Twelve coils are wound by needle straight onto the teeth of a servo motor's stator, and need something between wire and iron. Two of these go into each motor, one from each end, so 40,000 a year.

Take the end of the stack as datum. The stack is 45 mm long with a 65 mm bore. Its teeth are 7.5 mm wide; the slots run from 34.2 to 44.9 mm radius, with corners of 1.55 mm and mouths 3 mm wide. Each coil has 66 turns of 0.67 mm wire and builds up to about 8 mm beyond the stack. A 0.5 mm wedge closes each slot afterwards. A round guard, 68.4 mm outside, must slide in on the bore side. Connecting leads circle no closer than 11 mm beyond the stack.

The supply is 176 V from a switching amplifier. The winding may reach 140 °C, and everything is varnished at the end.

One moulding does the work of liners and bobbins: a saddle over every tooth and a sleeve in every slot. PPS-GF40 stands the heat and fills thin walls.

The sleeves are 23.5 mm long, so two of them lap by 2 mm in the middle of the stack. Each ends in an outer lip on one flank and an inner lip on the other. The same piece turned over therefore fits its mate, and one mould serves both ends. Draft, which lets the sleeves leave the mould, thins them from 1 mm to about 0.63 mm.

Saddles stand 2.2 mm high with 1.8 mm corners, so the wire isn't bent over a sharp edge. They are hollow underneath to keep the walls even. A 7.5 mm flange on the bore side and a 9 mm rim outside hold the end turns. The flange's inside is 68.5 mm across, for the guard. Gaps of 3.2 mm line up with the slot mouths and let the needle through.

The model, in FreeCAD:

```python
"""End insulator. One half of the winding's former, with z = 0 on the end of the stack: a saddle over each tooth, between a flange and the rim, and a sleeve in each slot."""

import math
import FreeCAD as App
import Part
from FreeCAD import Vector

BODY = 100
SHEET_T, SHEETS = 0.5, 90
STACK = SHEETS * SHEET_T
STATOR_BORE, SLOTS, TOOTH_W = 65, 12, 7.5
SLOT_FRONT = 34.2
SLOT_BACK = 44.9
HALF_PITCH = 180 / SLOTS
INSULATOR_T, INSULATOR_PLAY, INSULATOR_BLEND, INSULATOR_DRAFT, INSULATOR_MOUTH = 1, 0.05, 0.5, 0.5, 3.2
LINED = INSULATOR_PLAY + INSULATOR_T
SLOT_R = LINED + INSULATOR_BLEND
RIM_H, RIM_UPRIGHT, RIM_DRAFT, COIL_FLANGE_H, SADDLE_H, SADDLE_R = 9, 2.8, 0.9, 7.5, 2.2, 1.8
SLEEVE_LAP, LAP_END_PLAY, LAP_LIP, LAP_SLIT, LAP_DRAFT = 2, 0.4, 0.32, 0.2, 1.2
AXIS = Vector(0, 0, 1)


def tan(angle):
    return math.tan(math.radians(angle))


def outline(points):
    """A face through points."""
    return Part.Face(Part.makePolygon(points + points[:1]))


def mirrored(point):
    return Vector(point.x, -point.y, point.z)


def polar(shape, start=0):
    """A copy of the shape for each slot or tooth."""
    return [shape.rotated(Vector(0, 0, 0), AXIS, start + i * 360 / SLOTS) for i in range(SLOTS)]


def slot_section(inset, z):
    """A slot along +x without its mouth, or what lies inset from its walls."""
    angle = math.radians(HALF_PITCH)
    along = Vector(math.cos(angle), math.sin(angle), 0)
    across = Vector(-math.sin(angle), math.cos(angle), 0)
    # The corners keep their centres, whatever the inset
    depth = TOOTH_W / 2 + SLOT_R
    corners = []
    for r, way in ((SLOT_FRONT + SLOT_R, -1), (SLOT_BACK - SLOT_R, 1)):
        centre = along * math.sqrt(r**2 - depth**2) - across * depth
        radial = centre * (way / r)
        middle = radial + across
        middle.normalize()
        corners.append([centre + d * (SLOT_R - inset) + Vector(0, 0, z) for d in (radial, middle, across)])
    (f1, f2, f3), (b1, b2, b3) = corners
    front, back = Vector(SLOT_FRONT + inset, 0, z), Vector(SLOT_BACK - inset, 0, z)
    curves = [
        Part.Arc(f1, f2, f3),
        Part.LineSegment(f3, b3),
        Part.Arc(b3, b2, b1),
        Part.Arc(b1, back, mirrored(b1)),
        Part.Arc(mirrored(b1), mirrored(b2), mirrored(b3)),
        Part.LineSegment(mirrored(b3), mirrored(f3)),
        Part.Arc(mirrored(f3), mirrored(f2), mirrored(f1)),
        Part.Arc(mirrored(f1), front, f1),
    ]
    return Part.Wire([curve.toShape() for curve in curves])


SADDLE_HALF, SADDLE_START, SADDLE_END = TOOTH_W / 2 + LINED, SLOT_FRONT + LINED, SLOT_BACK - LINED
SLEEVE_L, SLEEVE_SHOULDER = (STACK + SLEEVE_LAP) / 2, (STACK - SLEEVE_LAP) / 2 - LAP_END_PLAY


def slot_lining(outer, inner, top, tip, draft):
    """A wall round a slot, between two depths in the stack. At the top its faces lie outer and inner from the iron; it thins toward its tip."""
    lean = (tip - top) * tan(draft)
    outside = Part.makeLoft([slot_section(outer, -top), slot_section(outer + lean, -tip)], True, True)
    inside = Part.makeLoft([slot_section(inner, -top), slot_section(inner - lean, -tip)], True, True)
    return outside.cut(inside)


def slot_sleeve():
    """Lines half of a slot's length. It ends in an outer lip on one flank and an inner lip on the other, so that it laps its like, turned over."""
    lean = SLEEVE_SHOULDER * tan(INSULATOR_DRAFT)
    lips = []
    for outer, side in ((INSULATOR_PLAY + lean, -1), (LINED - lean - LAP_LIP, 1)):
        lip = slot_lining(outer, outer + LAP_LIP, SLEEVE_SHOULDER, SLEEVE_L, LAP_DRAFT)
        flank = Part.makeBox(BODY, BODY, BODY, Vector(0, side * (LAP_SLIT + BODY) / 2 - BODY / 2, -BODY))
        lips.append(lip.common(flank))
    return slot_lining(INSULATOR_PLAY, LINED, 0, SLEEVE_SHOULDER, INSULATOR_DRAFT).fuse(lips)


def insulator_wall(radius, height):
    """A round wall that starts at radius; it is upright as far as the saddles reach, and drafted from there."""
    lean = (height - RIM_UPRIGHT) * tan(RIM_DRAFT)
    inside, outside = [
        [Vector(r, 0, 0), Vector(r, 0, RIM_UPRIGHT), Vector(r + way * lean, 0, height)]
        for r, way in ((radius, 1), (radius + INSULATOR_T, -1))
    ]
    wall = outline(inside + outside[::-1]).revolve(Vector(0, 0, 0), AXIS, 360)
    # The seam lies at a slot, clear of the saddles
    return wall.rotated(Vector(0, 0, 0), AXIS, HALF_PITCH)


def saddle_hollow():
    """The room under a saddle, as wide as the tooth."""
    width, height = TOOTH_W + 2 * INSULATOR_PLAY, SADDLE_H - INSULATOR_T
    hollow = Part.makeBox(SADDLE_END - SADDLE_START, width, height, Vector(SADDLE_START, -width / 2, 0))
    upright = [e for e in hollow.Edges if abs(e.CenterOfMass.z - height / 2) < 0.01]
    hollow = hollow.makeFillet(INSULATOR_T, upright)
    top = [e for e in hollow.Edges if all(abs(v.Z - height) < 0.01 for v in e.Vertexes)]
    return hollow.makeFillet(SADDLE_R - INSULATOR_T, top)


sleeve, hollow = slot_sleeve(), saddle_hollow()
flange, rim = insulator_wall(SADDLE_START - INSULATOR_T, COIL_FLANGE_H), insulator_wall(SADDLE_END, RIM_H)

# Saddles, blended into both walls with half their thickness
saddle = Part.makeBox(
    SADDLE_END - SADDLE_START + INSULATOR_T, 2 * SADDLE_HALF, SADDLE_H,
    Vector(SADDLE_START - INSULATOR_T / 2, -SADDLE_HALF, 0),
)
shoulders = [
    e for e in saddle.Edges
    if abs(e.CenterOfMass.z - SADDLE_H) < 0.01 and abs(abs(e.CenterOfMass.y) - SADDLE_HALF) < 0.01
]
saddle = saddle.makeFillet(SADDLE_R, shoulders)
insulator = flange.fuse([rim] + polar(saddle)).removeSplitter()
# The saddles' ends: above the bottom, no higher than a saddle, and shorter than the edges along it
ends = [
    e for e in insulator.Edges
    if e.CenterOfMass.z > INSULATOR_PLAY
    and all(v.Z < SADDLE_H + 0.01 for v in e.Vertexes)
    and e.Length < SADDLE_END - SADDLE_START
]
insulator = insulator.makeFillet(INSULATOR_BLEND, ends)
insulator = insulator.cut(polar(hollow))
insulator = insulator.fuse(polar(sleeve, HALF_PITCH)).removeSplitter()

# The winding needle's way through flange and sleeve
half, lean = INSULATOR_MOUTH / 2, tan(INSULATOR_DRAFT)
gap = outline([
    Vector(STATOR_BORE / 2, side * (half + abs(z) * lean), z)
    for side in (1, -1) for z in (-SLEEVE_L, 0, COIL_FLANGE_H)[::side]
])
mouth = gap.extrude(Vector(SADDLE_START + INSULATOR_T - STATOR_BORE / 2, 0, 0))
insulator = insulator.cut(polar(mouth, HALF_PITCH))

result = insulator
Part.show(result)
```
